The chamber of a benchtop vacuum oven, at up to 220 °C, stands on thin legs that bend easily fore and aft, so this piece must hold its right front ear against half of the shut door's 107 N push and pass little heat to the deck (600 a year). Measured from the deck's top, the ear's front face and the chamber's middle plane, the ear's M5 bolt is 70.8 mm up and 92 mm to the right, and also clamps the front leg, 1.52 mm thick, about 38 mm wide and free for 47 mm. The deck has 6.6 mm holes 120 mm to the right, 46 and 226 mm back; the rear support, 284.8 mm back, has a slot 3.8 mm wide and 10.6 mm high, 14 mm up and 108.1 mm to the right; and a casing floor 29 mm up is slotted over the same line, from the leg to 51 mm back.

The leg alone would bend 54 x 47³/(3 x 193,000 x 11) = 0.9 mm under its 54 N. A web standing edgewise along the oven stops that, laser-cut and folded from 2.28 mm 304, which conducts about a third as well as mild steel.

The post is about 36 mm wide where it meets the rail and narrows upward with the bending moment. Stress there is only 54 x 47/(2.28 x 36²/6) = 5 MPa, and where the flange leaves the post 54 x 15/(33 x 2.28²/6) = 28 MPa, so stiffness matters more than strength.

A flange folded across the post's front lies between leg and ear, and one bolt clamps all three. The rail is 24 mm high, which keeps it 5 mm under the casing floor. It runs back to the rear support, where a 10 mm high tab in the slot keeps the stay from tipping. The 22 mm foot has holes for two M5 clinch nuts, so that the screws can come from under the deck.

The model, in FreeCAD:

```python
"""Right stay."""

import math

import FreeCAD as App
import Part
from FreeCAD import Vector

REAR = Vector(1, 0, 0)
DOWN = Vector(0, 0, -1)
SIDES = (-1, 1)
SHEET = 1.21
CLEAR = {3: 3.4, 4: 4.5, 5: 5.5, 6: 6.6}
CLINCH = {3: (4.2, 6.3, 1.5), 4: (5.4, 7.9, 2), 5: (6.4, 8.7, 2), 6: (8.7, 11, 4)}  # hole, body, high
FOOT_H = 15
BASE_H = 152
BASE_Z = FOOT_H + SHEET
DECK_Z = BASE_Z + BASE_H
AXIS_Z = 385
CHAMBER_X = 96
CHAMBER_L = 305
WALL = 4.76
CHAMBER_END = CHAMBER_X + CHAMBER_L
CHAMBER_BACK = CHAMBER_END + WALL
RIB_X, RIB_OUT = 124, 278
EAR_Y = 92
EAR_DROP = 146
SUPPORT_BEAM = 24
SUPPORT_SCREW_OUT = 13
STAY_T, STAY_Y, STAY_FOOT, STAY_SCREW_X = 2.28, 107, 22, (170, 350)  # two stays hold the chamber's mouth fore and aft
STAY_HEAD, STAY_ROOT, STAY_FLANGE, STAY_EYE, STAY_TAB = 16, 48, 33, 9, (10, 8)  # from the ear's front face to the post's rear edge, at top and root; the flange's height; half the eye's width; the tab's height and length
SLIDE_GAP = 3
FRONT_SUPPORT_X, REAR_SUPPORT_X = RIB_X - STAY_T, CHAMBER_BACK + SLIDE_GAP


def rounded(points, radii):
    """Face within points, with a radius at the corners whose indices are in radii."""
    corners = []
    for k, p in enumerate(points):
        if k not in radii:
            corners.append((p,))
            continue
        r = radii[k]
        a = (points[k - 1] - p).normalize()
        b = (points[(k + 1) % len(points)] - p).normalize()
        half = a.getAngle(b) / 2
        reach = r / math.tan(half)
        middle = p + (a + b).normalize() * (r / math.sin(half) - r)
        corners.append((p + a * reach, middle, p + b * reach))
    edges = []
    for corner, following in zip(corners, corners[1:] + corners[:1]):
        if len(corner) == 3:
            edges.append(Part.Arc(*corner).toShape())
        edges.append(Part.LineSegment(corner[-1], following[0]).toShape())
    return Part.Face(Part.Wire(edges))


def folded(points, t):
    """Section of a sheet with one square bend, that lies on the inner side of the line through three points."""
    a, corner, b = points
    u, v = (a - corner).normalize(), (b - corner).normalize()
    return rounded([a, corner, b, b + u * t, corner + (u + v) * t, a + v * t], {1: 2 * t, 4: t})


STAY_SCREWS = [(x, s * (STAY_Y + SUPPORT_SCREW_OUT)) for s in SIDES for x in STAY_SCREW_X]
STAY_TAB_Z = DECK_Z + SUPPORT_BEAM - STAY_TAB[0]


def make_left_stay():
    """A rail on the deck with a post, whose flange lies between the front leg and the chamber's ear; its tab in the rear support keeps it from tipping.
    x runs to the rear from the oven's front, y to the left from the chamber's middle plane, and z up from the bench:
    the ear's front face is at x = RIB_X, and the deck's top at z = DECK_Z."""
    top, rail, sole = AXIS_Z - RIB_OUT / 2 - 1, DECK_Z + SUPPORT_BEAM, DECK_Z + 2 * STAY_T
    front, (tab, reach), out = RIB_X + 2 * STAY_T, STAY_TAB, STAY_Y + STAY_T
    start, stop = RIB_X + STAY_HEAD, REAR_SUPPORT_X - reach / 2

    end, low, high, bevel = stop + reach, STAY_TAB_Z - tab / 2, STAY_TAB_Z + tab / 2, 1.5
    outline = [(start, sole), (stop, sole),
               (stop, low), (end - bevel, low), (end, low + bevel), (end, high - bevel), (end - bevel, high), (stop, high),
               (stop, rail), (RIB_X + STAY_ROOT, rail), (start, top), (front, top), (front, top - STAY_FLANGE),
               (start, sole + 3 * STAY_T)]
    web = rounded([Vector(x, STAY_Y, z) for x, z in outline], {9: 8}).extrude(Vector(0, STAY_T, 0))

    foot = folded([Vector(start, STAY_Y, sole + 1), Vector(start, STAY_Y, DECK_Z), Vector(start, STAY_Y + STAY_FOOT, DECK_Z)], STAY_T)
    foot = foot.extrude(REAR * (stop - start))

    flange = folded([Vector(front, out, top), Vector(FRONT_SUPPORT_X, out, top), Vector(FRONT_SUPPORT_X, EAR_Y, top)], STAY_T)
    flange = flange.extrude(DOWN * STAY_FLANGE)

    eye_z = AXIS_Z - EAR_DROP
    left, right, bottom, head = EAR_Y - STAY_EYE, EAR_Y + STAY_EYE, top - STAY_FLANGE, eye_z + STAY_EYE
    eye = rounded([Vector(FRONT_SUPPORT_X, y, z) for y, z in [(left, bottom), (right, bottom), (right, head), (left, head)]],
                  {k: 2.5 for k in range(4)})
    eye = eye.extrude(REAR * STAY_T)

    holes = [Part.makeCylinder(CLEAR[6] / 2, 3 * STAY_T, Vector(FRONT_SUPPORT_X - STAY_T, EAR_Y, eye_z), REAR)]
    holes += [Part.makeCylinder(CLINCH[5][0] / 2, 3 * STAY_T, Vector(x, y, DECK_Z - STAY_T)) for x, y in STAY_SCREWS if y > 0]
    return web.multiFuse([foot, flange, eye]).removeSplitter().cut(holes)


result = make_left_stay().mirror(Vector(0, 0, 0), Vector(0, 1, 0))
Part.show(result)
```
